Each drive wheel of a small toy robot turns on its own short axle, carried in a plastic gear case. With two per robot, 600,000 are needed a year.

Datum: x outward from the robot's middle, in mm.

- Inner bearing: 2.05 at its narrow end, x 3.5 to 8.85, closed at x 3.5.
- Clutch hub: bore 1.97, x 9 to 14.3, must turn with the axle.
- Output gear: turns on the clutch hub, bore 3.66, and ends at x 14.28. The clutch's spring arms push it outward, so the axle must stop it there.
- Outer bearing: about 3.07 at its narrow end, x 15.25 to 19.0. Its inner face takes thrust; there is room 4.9 across in front of it.
- Wheel hub: bore 1.97, x 19.2 to 25.15, must turn with the axle and sit against a stop at 19.2.
- Behind the wheel hub goes a DIN 6799 clip for a 1.5 groove, 0.4 thick. A cap leaves room to x 26.7.
- Loads: 18 mN m; 90 N outward pull; 56 N upward at x 23.35.

A plain 2 mm pin would suit both hubs but could be pulled straight out of the case. So the axle carries a collar, 4.4 mm across and 0.8 thick, just inside the outer bearing. Its inner face also stops the output gear. At 90 N it shears at 90 / (π × 3 × 0.8) = 12 MPa.

Turning this from bar would waste most of the metal. At 600,000 a year I head it cold from 3 mm wire of bolt steel 23MnB4: the ends are extruded to 2 mm and the collar is upset. Straight knurls, 2.1 mm over their crests, are rolled where the hubs sit and bite into the 1.97 bores. Nickel plating keeps rust off.

The journal stays 3 mm up to x 19.2, where its end is the wheel's stop. The upward load bends the 2 mm part there by 56 × 4.15 = 232 N mm, or 296 MPa, which this steel bears once it has been extruded.

The clip's groove is cut after heading, which can't form it. It starts at 25.4, so the wheel hub ends 0.25 mm short of it and never blocks the clip. Its 1.5 mm core sees 51 MPa at 90 N.

The model, in build123d:

```python
"""Half axle. Its collar keeps it in the gear case, and a clip in its groove keeps the wheel on.

z runs outward from the axle's inner end, which lies at x 4. The knurls under the two hubs are drawn smooth, at 2 mm.
"""

from build123d import *

PIN_EDGE = 0.25
AXLE_D = 2
AXLE_X = 4
AXLE_L = 22.5
THRUST_D, THRUST_X, JOURNAL_D, SEAT_X = 4.4, (14.3, 15.1), 3, (19.2, 25.4)  # its collar, its outer journal and the wheel's seat
CLIP_GROOVE_D = 1.5
CLIP_T = 0.4
CLIP_GROOVE = (SEAT_X[1], SEAT_X[1] + CLIP_T + 0.05)


def lathe(*corners):
    """A turned body about z through corners (radius, z)."""
    with BuildPart() as body:
        with BuildSketch(Plane.XZ):
            Polygon(*corners, align=None)
        revolve(axis=Axis.Z)
    return body.part


def axle_profile(grooved=True):
    """Radius and z of the half axle, from its inner end."""
    r, collar, journal, end = AXLE_D / 2, THRUST_D / 2, JOURNAL_D / 2, AXLE_X + AXLE_L
    groove = [(r, CLIP_GROOVE[0]), *[(CLIP_GROOVE_D / 2, x) for x in CLIP_GROOVE], (r, CLIP_GROOVE[1])]
    corners = [(0, AXLE_X), (r - PIN_EDGE, AXLE_X), (r, AXLE_X + PIN_EDGE), (r, THRUST_X[0]), (collar, THRUST_X[0]), (collar, THRUST_X[1]), (journal, THRUST_X[1]),
               (journal, SEAT_X[0] - 0.1), (journal - 0.1, SEAT_X[0]), (r, SEAT_X[0]), *groove * grooved, (r, end - PIN_EDGE), (r - PIN_EDGE, end), (0, end)]
    return [(radius, x - AXLE_X) for radius, x in corners]


result = lathe(*axle_profile())
```
